- Bearing for the pivot of a wheel rocker on an indoor robot; two share each pivot, one from each side.
- Datum: pivot axis and the rocker's side face.
- Rocker: aluminium, 40 mm thick, bored 30 mm.
- Pin: ground steel, 24.92 mm, fixed.
- Beside each rocker face, 2.5 mm is free before a steel stop face; some end play must remain. On the outer side that stop is a washer 30 mm across.
- Motion: 4° each way, slow and frequent.
- Load: up to about 4,000 N radially on one bush, including the tilt from a wheel that stands beside the rocker; light side thrust.
- Greased at assembly; dust and floor-cleaning water.
- 400 a year.

Small, slow swings under load never build an oil film, and they would dent a rolling bearing's tracks. A plain bush in phosphor bronze suits them, turned complete from bar.

The bore is 25 mm, 0.08 mm over the pin before pressing. The outside is 30.04 mm, an interference of 0.04 mm in the rocker. Each bush reaches 18 mm in, so the pair leaves a 4 mm space in the middle of the 40 mm rocker. Pressure is 4,000 / (25 x 18) = 9 MPa, low for this bronze.

The flange is 36 mm across and 2 mm thick. It keeps the aluminium off the steel stop faces, takes the side thrust and leaves 0.5 mm of end play on each side. It also sets the depth when the bush is pressed home.

CAD program (CadQuery, mm):

```python
"""Flanged bush."""

import cadquery as cq

EDGE = 0.4  # lead-in chamfer of turned pieces
TIGHT = 0.02
PIVOT_D = 25
BUSH = (30, 18)
BUSH_FLANGE = (36, 2)

seat = BUSH[0] + 2 * TIGHT

barrel = cq.Workplane("XY").circle(seat / 2).extrude(-BUSH[1]).faces("<Z").edges().chamfer(EDGE)

flange = (
    cq.Workplane("XY")
    .circle(BUSH_FLANGE[0] / 2)
    .extrude(BUSH_FLANGE[1])
    .edges("%CIRCLE")
    .chamfer(EDGE)
)

bush = (
    flange.union(barrel)
    .faces(">Z")
    .workplane()
    .hole(PIVOT_D)
    .edges("%CIRCLE")
    .edges(cq.selectors.RadiusNthSelector(0))
    .chamfer(EDGE)
)

result = bush
```
